Between the springs and the tension dial of a pair of shears, this part has to make the dial click and hold its setting, yet let fingers turn it both ways. It sits in a 9.6 mm recess on a screw with a square 3.16 mm across flats and 4 mm across corners; it must slide along the square but not turn. From below, a disc spring presses on it round a 4.2 mm circle with 52 N as set and 84 N at the tightest setting. Above it, the dial's flat underside has twelve radial notches, 30 degrees apart, which reach their full depth 2.5 mm from the axis. They are 0.06 mm deep with a 2.5 mm radius. Some damp and oil reach it. The yearly need is 3,000.

Six pips, 60 degrees apart, drop into every second notch together, so the plate stays level and each pip carries 52 / 6 ≈ 9 N. They stand 0.2 mm high, more than the notches' depth, so only the pips touch the dial.

They lie on a 5.6 mm circle, just 0.7 mm outside the line where the spring pushes. That short lever lets a flat plate 0.4 mm thick carry the load with little bending; the springs supply the give.

The plate is stainless 301 spring strip, stamped. The pips are embossed before the square hole is pierced close beside them, so they can't pull it out of shape. The hole is 3.25 mm across flats, which leaves 0.09 mm to slide on the screw, and the plate is 9.2 mm across to move freely in the recess.

The model, in CadQuery:

```python
"""Click plate."""

import cadquery as cq

SQUARE = 3.2  # keys the screw
CLICK_D, CLICK_T, CLICK_SQUARE, CLICK_CORNER_R = 9.2, 0.4, SQUARE + 0.05, 0.3
PIPS, PIP_AT, PIP_D, PIP_H = 6, 2.8, 0.5, 0.2

square_hole = (
    cq.Workplane("XY")
    .rect(CLICK_SQUARE, CLICK_SQUARE)
    .extrude(CLICK_T)
    .edges("|Z")
    .fillet(CLICK_CORNER_R)
)

pip = cq.Solid.makeCone(PIP_D / 2 + PIP_H, PIP_D / 2, PIP_H)
pips = (
    cq.Workplane("XY")
    .polarArray(PIP_AT, 0, 360, PIPS)
    .eachpoint(lambda loc: pip.moved(loc), useLocalCoordinates=True)
)

plate = (
    cq.Workplane("XY")
    .circle(CLICK_D / 2)
    .extrude(CLICK_T)
    .cut(square_hole)
    .union(pips.translate((0, 0, CLICK_T)))
    .cut(pips)
)

result = plate
```
